This plate is the working face of a vacuum gripper. It carries 45 suction cups and leads their air to one opening. Datum: centre of the underside, z up.

- Cups: six rows 44 mm apart, alternately 8 and 7 cups at 50 mm, all centred. Each has a soft 12.5 mm stem for a 12 mm hole and a 13.4 mm bead that locks 4 mm above the underside.
- Above: a metal tray, 203 × 106 mm with 72 mm wide ends reaching x = −106 and 104.5. It rests at z = 28 and must be located sideways.
- Tray screws: M5 at x = 0 and ±95, y = ±46.5, in brass inserts 11 mm long, with an 8 × 1 outer thread and an 11 × 1 mm head.
- Air: 40 mm central opening, sealed by a 48 × 3 O-ring.
- Screw tips project 0.5 mm below the tray at (±100, ±31).
- Load 400 N over all cups; vacuum to −0.6 bar.
- Footprint within 400 × 300 mm, mass below 1.3 kg, 500 a year.

Solid nylon at this size would weigh 3.4 kg, so the plate has to be hollow, and the hollow can serve as the air channels. Powder printing in PA12 makes closed channels in one piece, without a tool.

The skins are 4 mm, which on the underside is also what the cup's bead needs. Five 3 mm ribs part the rows, and a 44 mm cross channel joins them below the opening. At −0.6 bar the skin over the widest runner, 46.5 mm from the last rib to the side wall, sees 0.06 × 46.5² / (2 × 4²) = 4 MPa. The cross channel has fewer supports, so four 6 mm posts carry the skin near the O-ring. Columns of 16 mm surround the inserts.

Windows of 14 mm at x = ±184 link the runners, so that no runner is blind and loose powder can be blown out. A 2.5 mm recess with 0.4 mm of play locates the tray. The O-ring's groove is 2.4 mm deep, for a squeeze of 20%. The plate is built tilted by 45°.

The part in FreeCAD (millimetres):

```python
"""Suction plate."""

import FreeCAD as App
import Part
from FreeCAD import Vector

PLATE_L, PLATE_W, PLATE_T = 400, 280, 30.5
PLATE_CORNER, PLATE_CROWN, PLATE_EDGE = 10, 9.5, 1.5
RECESS, RECESS_PLAY, RECESS_LEAD = 2.5, 0.4, 0.4  # the tray is let into the plate, which locates it
PLATE_FLOOR, PLATE_SKIN, PLATE_RIB = 4, 4, 3  # hollow, one runner for each row of cups
CROSS_CHANNEL, INLET_D, COLUMN_D = 44, 40, 16
RIB_WINDOW_X, RIB_WINDOW_D = 184, 14  # they link the runners at both ends, so that air blown through sweeps the powder out
INLET_RING, INLET_CORD, INLET_GROOVE_W, INLET_GROOVE_DEPTH = 48, 3, 4, 2.4
RING_POSTS, RING_POST_D = [(sx * 13, sy * 22) for sx in (-1, 1) for sy in (-1, 1)], 6  # they carry the skin under the O-ring
INLET_PAD, SEAT_CHAMFER, PLATE_INSERT_DEPTH, TIP_ROOM = 2, 0.6, 13, (5, 1.5)
PRINT_TILT = 45  # the plate is drawn as it lies in the printer's chamber
PITCH, ROW_GAP, ROWS, LONG_ROW = 50, 44, 6, 8
ROW_Y = [(row - (ROWS - 1) / 2) * ROW_GAP for row in range(ROWS)]
CUPS = [((k - (LONG_ROW - row % 2 - 1) / 2) * PITCH, y) for row, y in enumerate(ROW_Y) for k in range(LONG_ROW - row % 2)]
SEAT_D = 12
TRAY_L = 203
TRAY_W = 106
TRAY_R = 6.5
TRAY_ENDS, TRAY_END_W = (-106, 104.5), 72  # the tray's narrower ends
FLANGE_Y = 46.5
FLANGE_SCREWS = [(x, s * FLANGE_Y) for x in (-95, 0, 95) for s in (-1, 1)]
PLATE_INSERT = (5, 8, 1, 7.2, 11, (11, 1))
POST_X = 100
POST_Y = 31
POSTS = [(sx * POST_X, sy * POST_Y) for sx in (-1, 1) for sy in (-1, 1)]


def rounded_box(length, width, height, corner, x=0, z=0):
    """Box centred on (x, 0) that stands on z, with rounded upright edges."""
    box = Part.makeBox(length, width, height, Vector(x - length / 2, -width / 2, z))
    return box.makeFillet(corner, [e for e in box.Edges if e.BoundBox.ZLength > height / 2])


def tray_block(grow, z):
    """The tray's outline, grown all round, as a block of the recess's depth."""
    middle = rounded_box(TRAY_L + 2 * grow, TRAY_W + 2 * grow, RECESS, TRAY_R + grow, z=z)
    ends = rounded_box(TRAY_ENDS[1] - TRAY_ENDS[0] + 2 * grow, TRAY_END_W + 2 * grow, RECESS, 2 + grow,
                       x=sum(TRAY_ENDS) / 2, z=z)
    return middle.fuse(ends).removeSplitter()


seat, (head_d, head_h) = PLATE_T - RECESS, PLATE_INSERT[5]

plate = rounded_box(PLATE_L, PLATE_W, PLATE_T, PLATE_CORNER)
plate = plate.makeFillet(PLATE_CROWN, [e for e in plate.Edges if e.CenterOfMass.z > PLATE_T - 0.01])
plate = plate.makeFillet(PLATE_EDGE, [e for e in plate.Edges if e.CenterOfMass.z < 0.01])
plate = plate.cut(tray_block(RECESS_PLAY, seat)).removeSplitter()
rim = [e for e in plate.Edges
       if e.CenterOfMass.z > PLATE_T - 0.01
       and abs(e.CenterOfMass.x) < TRAY_L / 2 + 10 and abs(e.CenterOfMass.y) < TRAY_W / 2 + 10]
plate = plate.makeChamfer(RECESS_LEAD, rim)

room_top = PLATE_T - PLATE_SKIN
room = rounded_box(PLATE_L - 2 * PLATE_SKIN, PLATE_W - 2 * PLATE_SKIN, room_top - PLATE_FLOOR,
                   PLATE_CORNER - PLATE_SKIN, z=PLATE_FLOOR)
room = room.makeFillet(PLATE_CROWN - PLATE_SKIN, [e for e in room.Edges if e.CenterOfMass.z > room_top - 0.01])
room = room.cut(tray_block(PLATE_SKIN, seat - PLATE_SKIN)).removeSplitter()

# Ribs part the runners and carry the skins, columns take the inserts
ribs = Part.makeCompound([
    Part.makeBox(PLATE_L, PLATE_RIB, PLATE_T, Vector(-PLATE_L / 2, y + ROW_GAP / 2 - PLATE_RIB / 2, 0))
    for y in ROW_Y[:-1]
])
openings = [
    Part.makeBox(CROSS_CHANNEL, PLATE_W, PLATE_T, Vector(-CROSS_CHANNEL / 2, -PLATE_W / 2, 0)),
    Part.makeCylinder(INLET_RING / 2 + INLET_CORD, PLATE_T),
]
for s in (-1, 1):
    openings.append(Part.makeCylinder(RIB_WINDOW_D / 2, 2 * ROW_Y[-1],
                                      Vector(s * RIB_WINDOW_X, -ROW_Y[-1], PLATE_T / 2), Vector(0, 1, 0)))
ribs = ribs.cut(openings)
columns = [Part.makeCylinder(COLUMN_D / 2, PLATE_T, Vector(x, y, 0)) for x, y in FLANGE_SCREWS]
columns += [Part.makeCylinder(RING_POST_D / 2, PLATE_T, Vector(x, y, 0)) for x, y in RING_POSTS]
room = room.cut(ribs).cut(columns).removeSplitter()
plate = plate.cut(room)

cups = []
for x, y in CUPS:
    cups.append(Part.makeCylinder(SEAT_D / 2, PLATE_FLOOR, Vector(x, y, 0)))
    cups.append(Part.makeCone(SEAT_D / 2 + SEAT_CHAMFER, SEAT_D / 2, SEAT_CHAMFER, Vector(x, y, 0)))
plate = plate.cut(cups)

# A pad under the skin backs the O-ring's groove
outer, under = INLET_RING / 2 + INLET_GROOVE_W + INLET_PAD, seat - PLATE_SKIN - INLET_PAD
pad = Part.makeCone(outer, outer + INLET_PAD, INLET_PAD, Vector(0, 0, under))
plate = plate.fuse(pad).removeSplitter()
plate = plate.cut(Part.makeCylinder(INLET_D / 2, seat - under, Vector(0, 0, under)))

inner, floor = INLET_RING / 2 - 0.5, seat - INLET_GROOVE_DEPTH
groove = Part.makeCylinder(inner + INLET_GROOVE_W, INLET_GROOVE_DEPTH, Vector(0, 0, floor))
groove = groove.cut(Part.makeCylinder(inner, INLET_GROOVE_DEPTH, Vector(0, 0, floor)))
plate = plate.cut(groove)

holes = []
for x, y in FLANGE_SCREWS:
    holes.append(Part.makeCylinder(PLATE_INSERT[3] / 2, PLATE_INSERT_DEPTH, Vector(x, y, seat - PLATE_INSERT_DEPTH)))
    holes.append(Part.makeCylinder(head_d / 2 + 0.3, head_h, Vector(x, y, seat - head_h)))
for x, y in POSTS:
    # room for the screw tips that project below the tray
    holes.append(Part.makeCylinder(TIP_ROOM[0] / 2, TIP_ROOM[1], Vector(x, y, seat - TIP_ROOM[1])))
plate = plate.cut(holes).removeSplitter()

result = plate.rotated(Vector(0, 0, 0), Vector(0, 1, 0), PRINT_TILT)
Part.show(result)
```
